This part is the middle of a steering servo's housing: it surrounds the motor and carries its heat away. Datum is the middle of the servo's base, x toward the motor, z up, in mm.

- Plastic housing parts meet it at z 4 and z 32. Their outline is 57 × 29.5 with flat sides and ends of radius 31.6. A rubber bead seals each joint; it presses on this part's end faces from 0.5 to 1.2 inside the outline.
- The upper part's plate dips in to z 30.5. Its edge runs 1.7 inside the outline and 2.8 clear of each screw axis.
- Motor: 24 diameter, upright at x 14, from z 3.5 to 30.5.
- A gear shaft, 2.5 diameter, stands on this part at x 1, y 0, with its lower end at z 30.3.
- Four 2.2 screws run through at (±23.6, ±11.1) and clamp the stack.
- A circuit board, 25 wide, and a potentiometer fill the space from x -25 to the motor.
- A rubber lead sleeve, 7.4 wide and 3.7 high, enters from below at the -x end, squeezed by 0.2 on each side and above.

The motor gives off 2.5 W steadily and 19 W for 2 s. Outside there is grit, petrol and splashes. We need 20,000 a year.

Heat decides the material: aluminium, in 6063 because it extrudes well. Nearly everything asked for runs straight through in z, so one extruded section, sawn and faced to 28 mm, gives the outline, rough motor seat, board space and screw channels together.

The seat is 24.1 mm, which leaves 0.05 mm of air round the motor. Over 26 mm of seat that costs roughly 1 K per watt. An extruded bore of this size scatters by about 0.2 mm either way, so some motors would not go in. The die therefore makes the seat 23.5 mm, and it is bored to 24.1 mm in the same clamping as the rebate. Nine grooves, 0.55 mm deep, add cooled surface at the motor end. They cut 0.05 mm into the rubber bead's track and leave it 0.65 of its 0.7 mm to seal on, so they must go no deeper. The general wall is 1.6 mm.

Each 2.5 mm screw channel opens through a 1.6 mm slit into the motor seat or the board space. The die then needs no thin free-standing cores for them.

Two features do not run through and are milled: a 1.7 mm deep rebate at the top, which clears the upper plate across the motor seat's walls and gives the gear shaft its floor, and the 7 × 3.5 mm notch for the lead sleeve. The case is then tumbled and anodised.

The part in CadQuery (millimetres):

```python
"""Centre case."""

import math
import cadquery as cq

LENGTH, WIDTH, END_R, CORNER_R = 57, 29.5, 31.6, 0.6
END_X = LENGTH / 2 - END_R  # centre of the motor end's curve
CASE_Z = 4
DECK_Z = 32
WALL = 1.6
OUTPUT_X = -14
MOTOR_X = OUTPUT_X + 28
SCREW_X, SCREW_Y = 23.6, 11.1
SCREW_CLEAR = 2.5
CORNERS = [(i * SCREW_X, j * SCREW_Y) for i in (1, -1) for j in (1, -1)]
GROOVES, GROOVE_PITCH, GROOVE_W, GROOVE_DEPTH = 9, 2.35, 1.7, 0.55
SEAT_D, CHANNEL_POST, CHANNEL_SLIT, REBATE_R = 24.1, 2.7, 1.6, 1.5
REBATE_Z = 30.3
NOTCH_W, NOTCH_H = 7, 3.5  # for the grommet
HEIGHT = DECK_Z - CASE_Z


def level(z, x=0, y=0):
    return cq.Workplane("XY", origin=(x, y, z))


def plan(z, inset=0):
    """The case from above, from z up to the deck: flat sides and curved ends."""
    y = WIDTH / 2 - inset
    x, tip = END_X + math.sqrt((END_R - inset) ** 2 - y**2), LENGTH / 2 - inset
    return (
        level(z)
        .moveTo(-x, -y)
        .lineTo(x, -y)
        .threePointArc((tip, 0), (x, y))
        .lineTo(-x, y)
        .threePointArc((-tip, 0), (-x, -y))
        .close()
        .extrude(DECK_Z - z)
    )


def room(z, inset, post, corner):
    """The inside of the case, less a post of that radius round each case screw."""
    block = 12
    posts = (
        level(z)
        .rarray(2 * (SCREW_X - post) + block, 2 * (SCREW_Y - post) + block, 2, 2)
        .rect(block, block)
        .extrude(DECK_Z - z)
        .edges("|Z")
        .fillet(post)
    )
    return (
        plan(z, inset)
        .cut(posts)
        .edges("|Z")
        .filter(lambda e: abs(e.Center().y) > WIDTH / 2 - inset - 0.01 or abs(e.Center().x) > SCREW_X + 0.01)
        .fillet(corner)
    )


# The extrusion: cooling grooves, the motor's seat, the room for the board, and four screw channels
hollow = (
    room(CASE_Z, WALL, CHANNEL_POST, REBATE_R)
    .cut(level(CASE_Z, MOTOR_X).circle(SEAT_D / 2 + WALL).extrude(HEIGHT))
    .cut(level(CASE_Z, MOTOR_X).box(LENGTH, WIDTH, HEIGHT, centered=(False, True, False)))
    .edges("|Z")
    .edges(">X")
    .fillet(1)
)

spread = math.degrees(GROOVE_PITCH / END_R) * (GROOVES - 1)
groove = (
    cq.Workplane("XY")
    .box(2 * GROOVE_DEPTH, GROOVE_W, HEIGHT, centered=(True, True, False))
    .edges("|Z")
    .fillet(0.3)
    .val()
)
grooves = (
    level(CASE_Z, END_X)
    .polarArray(END_R, -spread / 2, spread, GROOVES)
    .eachpoint(lambda loc: groove.moved(loc), True)
)

case = (
    plan(CASE_Z)
    .edges("|Z")
    .fillet(CORNER_R)
    .cut(grooves)
    .cut(hollow)
    .cut(level(CASE_Z, MOTOR_X).circle(SEAT_D / 2).extrude(HEIGHT))
)

for x, y in CORNERS:
    inward = math.degrees(math.atan2(-y, math.copysign(MOTOR_X, x) - x))
    channel = (
        level(CASE_Z, x, y)
        .transformed(rotate=(0, 0, inward))
        .circle(SCREW_CLEAR / 2)
        .extrude(HEIGHT)
        .moveTo(2, 0)
        .rect(4, CHANNEL_SLIT)
        .extrude(HEIGHT)
    )
    case = case.cut(channel)

# Rebate for the upper part's plate
case = case.cut(room(REBATE_Z, WALL, CHANNEL_POST, REBATE_R))

case = case.cut(level(CASE_Z, -LENGTH / 2).box(4 * WALL, NOTCH_W, NOTCH_H, centered=(True, True, False)))

result = case
```
